We need the hinge pin for the sprung wheel arm of a small indoor robot, 4,000 a year. The arm swings 6 degrees each way between two 4 mm steel cheeks, whose outer faces are 50.6 mm apart and whose eyes are reamed to 12 mm in line. The arm turns on two plain bushes of 12 mm bore, centred 15 mm either side of the middle. With the wheel at the top of its travel, the worse cheek sees about 460 N. The pin goes in from the outer side once the arm is in place, must not creep out, and has to come out again in a workshop with hand tools.

The pin sits in reamed 12 mm eyes and has to slide out for repair, so I make it 11.95 mm. Between the middle of a cheek and the middle of its bush are 8.3 mm: 460 N × 8.3 mm = 3.8 N m, or 23 MPa in the pin. Plain free-cutting steel is ample, and it turns quickly at 4,000 a year.

A 16 mm head, 3 mm thick, stops it on the outer cheek. It keeps the diameter of the bar, so only the shank is turned down. At the far end a 10 mm groove, 1.25 mm wide, takes a standard snap-on clip. The groove starts 51.1 mm from the head, which leaves 0.5 mm of play over the cheeks. The end has a 0.8 mm chamfer to find the second eye. The pin is blackened.

The model, in OpenSCAD:

```openscad
// Pivot pin.

$fn = 96;

plate_t = 4;
pivot_d = 12;
clevis_in = 42.6;
clevis_half = clevis_in / 2 + plate_t;

pin_r = pivot_d / 2 - 0.025;
pin_groove = 2 * clevis_half + 0.5;
pin_l = 2 * clevis_half + 5;
pin_head = [8, 3];
clip_groove = [10, 1.25];  // for a DIN 6799 size 10 clip

pivot_pin = [
    [0, -pin_head[1]],
    [pin_head[0], -pin_head[1]],
    [pin_head[0], 0],
    [pin_r, 0],
    [pin_r, pin_groove],
    [clip_groove[0] / 2, pin_groove],
    [clip_groove[0] / 2, pin_groove + clip_groove[1]],
    [pin_r, pin_groove + clip_groove[1]],
    [pin_r, pin_l - 0.8],
    [pin_r - 0.8, pin_l],
    [0, pin_l]
];

rotate_extrude()
    polygon(pivot_pin);
```
